This removable head holds one microplate, 127.76 x 85.48 mm, on a mixer that circles at 1.75 mm radius and up to 2,500 rpm. From its underside, the mixer's lock has a 30.6 mm square opening, lips whose undersides are at −4 mm with room to 20.4 mm from the centre, a top face 44 mm wide at −0.4 and a floor at −7; the head drops in and turns 45° anticlockwise, seen from above, to lock; on the way its corners pass four sprung detents that reach in to 19.3 mm from the centre. A rubber disc, 24.8 mm across and 4 thick, sits in the head's centre below and is pushed up by the mixer. Foam pads, 7 mm wide, press the plate forward from x ±36 and to the right from y 58, with a 5.5 mm pad at y −58.7, each needing 1.95 mm behind the plate. A hand may lean with 100 N on the plate's short edge; fingers must reach the plate.

The leaning hand bends the floor where it leaves the lock, 42 mm from the load. At 3 mm thick and 89 mm wide it sees on average 100 x 42/(89 x 3²/6) = 31 MPa, which glass-filled nylon bears, and moulding gives floor, walls and foot in one piece.

The nest is 86.15 x 128.4 mm, so a plate drops in with over 0.6 mm to spare and the pads take up the rest. Their seats are set back 1.3 mm from the nest's line. Scallops about 50 mm wide in the long walls reach down to 1.5 mm above the floor and let fingers grip the skirt.

The foot is a 30 mm square with R3 corners, 2.5 mm thick, moulded turned by 45° so that the tray stands straight when locked. Its upper side is the only undercut and takes two slides. A 24 mm bore grips the rubber disc. Shallow arrows in the floor point both ways round. Only the anticlockwise one has a closed padlock beside it, at x −12; with the same padlock beside both, they wouldn't show which way locks.

The part in FreeCAD (millimetres):

```python
"""Tray."""

import math
import FreeCAD as App
import Part
from FreeCAD import Vector

HEIGHT = 114
LOCK = 45
SQUARE = 30
NOSE_R = 3
STEM_BORE = 24
MOUNT_Z = 93.5
LIP_Z = 3
SQUARE_T = 2.5
NEST, TRAY_H, TRAY_WALL, TRAY_FLOOR = (86.15, 128.4), 13.5, 3.4, 3
CORNER, SLIT, RELIEF, SCALLOP, SCALLOP_Z = 12, 1.2, 1.3, 50, 4.5
BUMPER = (7, 10, 1.3)
POCKET = (NEST[0] / 2 + RELIEF, NEST[1] / 2 + RELIEF)
BUMPERS = [Vector(x, POCKET[1], TRAY_FLOOR) for x in (-36, 36)] + [Vector(-POCKET[0], y, TRAY_FLOOR) for y in (58, -58.7)]
TRAY_Z = HEIGHT - TRAY_H
STEM_L = TRAY_Z - MOUNT_Z - LIP_Z
Z = Vector(0, 0, 1)


def tan(degrees):
    return math.tan(math.radians(degrees))


def rectangle(width, length, r, z=0):
    """Wire of a rectangle centred on the z axis, with corners of radius r."""
    a, b = width / 2 - r, length / 2 - r
    corners = [Vector(a, b, z), Vector(-a, b, z), Vector(-a, -b, z), Vector(a, -b, z)]
    if not r:
        return Part.makePolygon(corners + corners[:1])
    arcs = [Part.makeCircle(r, p, Z, 90 * i, 90 * i + 90) for i, p in enumerate(corners)]
    edges = []
    for i, arc in enumerate(arcs):
        last = arcs[i - 1]
        edges += [Part.makeLine(last.valueAt(last.LastParameter), arc.valueAt(arc.FirstParameter)), arc]
    return Part.Wire(edges)


def drafted(width, length, r, height, taper):
    """A rectangular block on z = 0 that narrows upward by the taper angle."""
    d = height * tan(taper)
    top = rectangle(width - 2 * d, length - 2 * d, r and r - d, height)
    return Part.makeLoft([rectangle(width, length, r), top], True, True)


def boss(d, length, slope=1):
    """A drafted round that is d across at z = 0 and widens toward z = length."""
    return Part.makeCone(d / 2, d / 2 + abs(length) * tan(slope), abs(length), Vector(), Vector(0, 0, length))


def lock_foot():
    """Stem and square foot of a head, hanging from z = 0 as they stand when locked; its round corners ride over the detents"""
    stem = boss(SQUARE - 0.2, STEM_L, 0.6).translated(Vector(0, 0, -STEM_L))
    square = Part.Face(rectangle(SQUARE, SQUARE, NOSE_R, -STEM_L)).extrude(Vector(0, 0, -SQUARE_T))
    foot = stem.fuse(square.rotated(Vector(), Z, LOCK))
    return foot.cut(boss(STEM_BORE, -STEM_L - SQUARE_T, 2.3))


x, y = NEST[0] / 2 + TRAY_WALL, NEST[1] / 2 + TRAY_WALL
walls = []
for side in (1, -1):
    wall = drafted(TRAY_WALL, 2 * (y - CORNER - 1), 1.3, TRAY_H + 1, 0.6)
    walls.append(wall.translated(Vector(side * (x - TRAY_WALL / 2), 0, 0)))
    wall = drafted(2 * (x - CORNER), TRAY_WALL, 1.3, TRAY_H + 1, 0.6)
    walls.append(wall.translated(Vector(0, side * (y - TRAY_WALL / 2), 0)))

half = [(2 * y, TRAY_H + 2), (2 * y, TRAY_H), (SCALLOP / 2, TRAY_H)]
outline = half + [(0, SCALLOP_Z - 5)] + [(-a, b) for a, b in half[::-1]] + half[:1]
scallop = Part.Face(Part.makePolygon([Vector(-2 * x, a, b) for a, b in outline])).extrude(Vector(4 * x, 0, 0))
scallop = scallop.makeFillet(34, [e for e in scallop.Edges if e.BoundBox.ZMax < 0])
scallop = scallop.makeFillet(8, [e for e in scallop.Edges
                                 if abs(e.CenterOfMass.x) < 0.01 and abs(abs(e.CenterOfMass.y) - SCALLOP / 2) < 0.01])
tray = Part.makeCompound(walls).cut(scallop)
# upper rims of the walls
tray = tray.makeFillet(1, [e for e in tray.Edges
                           if e.BoundBox.ZMin > 1 and not x - TRAY_WALL + 0.3 < abs(e.CenterOfMass.x) < x - 0.3])

# the front corners stand free between slits, the rear ones join the walls
corners = drafted(2 * x - 0.6, 2 * y - 0.6, 5.5, TRAY_H - 0.8, 0.6)
corners = corners.cut(drafted(2 * POCKET[0], 2 * POCKET[1], 3.7, TRAY_H - 0.8, -0.6))
d = TRAY_H * tan(0.6)
for side, gap in ((-1, SLIT), (1, -2.5)):
    a, b = x - CORNER + gap, y - CORNER - 1 + gap
    profile = Part.makePolygon([Vector(-a, 0, 0), Vector(a, 0, 0), Vector(a + d, 0, TRAY_H),
                                Vector(-a - d, 0, TRAY_H), Vector(-a, 0, 0)])
    corners = corners.cut(Part.Face(profile).extrude(Vector(0, side * y, 0)))
    profile = Part.makePolygon([Vector(-x, 0, 0), Vector(-x, side * b, 0), Vector(-x, side * (b + d), TRAY_H),
                                Vector(-x, 0, TRAY_H), Vector(-x, 0, 0)])
    corners = corners.cut(Part.Face(profile).extrude(Vector(2 * x, 0, 0)))

floor = Part.Face(rectangle(2 * POCKET[0] + 0.4, 2 * POCKET[1] + 0.4, 3.9)).extrude(Vector(0, 0, TRAY_FLOOR))
tray = tray.fuse(corners).removeSplitter().fuse(floor).removeSplitter()

# seats of the bumpers, which reach into the ends of the walls
for seat in BUMPERS[:2]:
    block = drafted(BUMPER[0] + 0.4, 2, 0, TRAY_H, -0.6)
    tray = tray.cut(block.translated(Vector(seat.x, POCKET[1] - 1, TRAY_FLOOR)))
block = drafted(2, BUMPER[0] + 0.4, 0, TRAY_H, -0.6)
tray = tray.cut(block.translated(Vector(1 - POCKET[0], BUMPERS[2].y, TRAY_FLOOR)))

tray = tray.cut(Part.makeCone(2.5, 4.5, 1.2, Vector(0, 0, TRAY_FLOOR - 1.2)))

# arrows for locking and unlocking
z = TRAY_FLOOR - 0.3
start, end = [Vector(20 * math.cos(math.radians(a)), 20 * math.sin(math.radians(a)), z) for a in (-10, 16)]
slot = Part.Wire([
    Part.makeCircle(20.6, Vector(0, 0, z), Z, -10, 16),
    Part.makeCircle(0.6, end, Z, 16, 196),
    Part.makeCircle(19.4, Vector(0, 0, z), Z, -10, 16),
    Part.makeCircle(0.6, start, Z, 170, 350),
])
tip = Part.makePolygon([Vector(17.5, -3, z), Vector(19, -7.5, z), Vector(22, -3.8, z), Vector(17.5, -3, z)])
arrows = [Part.Face(wire).extrude(Vector(0, 0, 0.3)) for wire in (slot, tip)]
arrows += [shape.mirror(Vector(), Vector(1, 0, 0)) for shape in arrows]
# closed padlock, beside the locking arrow only
arrows.append(Part.makeBox(4.5, 3.5, 0.3, Vector(-12 - 4.5 / 2, -1 - 3.5 / 2, z)))
arrows.append(Part.makeCylinder(1.7, 0.3, Vector(-12, 1, z)))
for shape in arrows:
    tray = tray.cut(shape)

result = tray.fuse(lock_foot()).removeSplitter()
Part.show(result)
```
